The placing head of a benchtop machine carries motors, a circuit board and hoses. This cover hides them and keeps fingers out; it is what customers look at most.

Coordinates: x across from the head's middle, y toward the rear, z up from the guide shafts' axes.
- It fastens to a plate 47.6 mm wide, with M3 threads in both sides at y = -37, z = -9 and 55.
- Two 3 mm lamps shine forward at x = ±10, z = 56; their tips are at y = -82.
- Hoses rise to z = 92 near the middle.
- Shafts, bushes and a belt cross from side to side behind y = -32, below z = 42.
- A camera bracket 11 mm high leaves on the right at z = 10.5, between y = -55 and the plate.
- Nozzles work below z = -17.
- At the ends of travel, the neighbours stand at x = ±30.
- It moves at up to 10 m/s² and comes off for service; 400 a year.

Appearance and low moving mass decide this part. An ABS moulding gives a finished white surface, and at 400 a year the mould is still justified for the piece that everyone sees.

The cover is a 52 mm wide shell with a 2 mm front and sides 1.6 to 2.6 mm thick. Its width leaves 4 mm to the neighbours at either end of travel. Its top is a half circle that peaks at z = 97, over the hoses. Back and bottom are open: the cover slides on from the front, and the nozzles work freely below.

The inside narrows toward the front by 0.5° a side, so the core draws out of the back, and just meets the plate's sides. The rear part is cut away up to z = 42 for shafts and belt. A 12 mm high opening on the right lets the camera's bracket out.

Four 3.4 mm side holes take the screws; slides in the mould form the sides with these openings. Two 3.5 mm holes in front receive the lamps.

CAD program (build123d, mm):

```python
"""Head cover."""

import math
from build123d import *

UP = (0, 0, 1)
RIGHT = (1, 0, 0)
FRONT = (0, -1, 0)
SIDES = (-1, 1)
CLEAR = {2: 2.4, 2.5: 2.9, 3: 3.4, 4: 4.5, 5: 5.5}  # ISO 273 medium


def tan(degrees):
    return math.tan(math.radians(degrees))


def spot(point, way=UP, x=None):
    """A place whose z points along way."""
    return Plane(origin=point, z_dir=way, x_dir=x).location


COVER_W, COVER_T, COVER_Y, COVER_LOW, COVER_TOP = 52, 2, (-82, 30), -17, 97
LAMPS = [(s * 10, 56) for s in SIDES]  # x, z
HEAD_W = COVER_W - 2 * COVER_T - 0.4
CARRIAGE_Y = (-34, 32.5)
HEAD_PLATE_T = 6
FACE_Y = CARRIAGE_Y[0] - HEAD_PLATE_T
COVER_SCREW_Z = (-9, 55)
EYE_AT = (32, -47)
EYE_Z = (-1, 22)
EYE_CLIP_H = 11
DRAFT = 0.5


def block(x, y, z, mode=Mode.ADD):
    """A box between the limits given on each axis; one number stands for that size about the origin."""
    limits = [sorted(v) if isinstance(v, tuple) else (-v / 2, v / 2) for v in (x, y, z)]
    with Locations(tuple((a + b) / 2 for a, b in limits)):
        Box(*(b - a for a, b in limits), mode=mode)


def drill(points, way, d, depth, lead=0):
    """Holes from a face that looks along way, with a chamfer of lead at the mouth."""
    with Locations(*[spot(p, way) for p in points]):
        Cylinder(d / 2, depth, align=(Align.CENTER, Align.CENTER, Align.MAX), mode=Mode.SUBTRACT)
        if lead:
            Cone(d / 2, d / 2 + lead, lead, align=(Align.CENTER, Align.CENTER, Align.MAX), mode=Mode.SUBTRACT)


def at_y(points, y):
    return [(x, y, z) for x, z in points]


def outline(points, plane=Plane.XY, radius=0):
    """A polygon; radius rounds all corners, or a third number rounds that one."""
    corners = [(*p, radius)[:3] for p in points]
    if sum(a[0] * b[1] - b[0] * a[1] for a, b in zip(corners, corners[1:] + corners[:1])) < 0:
        corners.reverse()
    with BuildSketch(plane) as sketch:
        Polygon(*[c[:2] for c in corners], align=None)
        for x, y, r in corners:
            if r:
                fillet(sketch.vertices().sort_by_distance((x, y, 0))[0], r)
    return sketch.sketch


def arch(width, low, plane):
    with BuildSketch(plane) as sketch:
        centre = COVER_TOP - COVER_W / 2
        with BuildLine():
            Polyline((-width / 2, centre), (-width / 2, low), (width / 2, low), (width / 2, centre))
            ThreePointArc((width / 2, centre), (0, centre + width / 2), (-width / 2, centre))
        make_face()
    return sketch.sketch


def cover_room(low=COVER_LOW - 2):
    """The cover's inside: it narrows toward the front, and just meets the head plate's sides."""
    with BuildPart() as room:
        front, back = COVER_Y
        extrude(arch(HEAD_W + 2 * (back - FACE_Y) * tan(DRAFT), low, Plane.XZ.offset(-back)), back - front - COVER_T, taper=DRAFT)
        fillet(room.edges().group_by(Axis.Y)[0].sort_by(Axis.Z)[1:], COVER_T / 4)
    return room.part


with BuildPart() as cover:
    front, back = COVER_Y
    extrude(arch(COVER_W, COVER_LOW, Plane.XZ.offset(-back)), back - front)
    fillet(cover.edges().group_by(Axis.Y)[0].sort_by(Axis.Z)[1:], 1.5)
    add(cover_room(), mode=Mode.SUBTRACT)
    cut = [(CARRIAGE_Y[0] + 2, COVER_LOW), (back, COVER_LOW), (back, 42), (CARRIAGE_Y[0] + 2, 42, 6)]
    extrude(outline(cut, Plane.YZ), COVER_W, both=True, mode=Mode.SUBTRACT)  # for shafts and belt
    middle = sum(EYE_Z) / 2
    block((0, COVER_W), (EYE_AT[1] - 8.5, 0), (middle - EYE_CLIP_H / 2 - 0.5, middle + EYE_CLIP_H / 2 + 0.5), Mode.SUBTRACT)
    drill(at_y(LAMPS, front), FRONT, 3.5, COVER_T)
    drill([(COVER_W / 2, FACE_Y + HEAD_PLATE_T / 2, z) for z in COVER_SCREW_Z], RIGHT, CLEAR[3], COVER_W)

result = cover.part
```
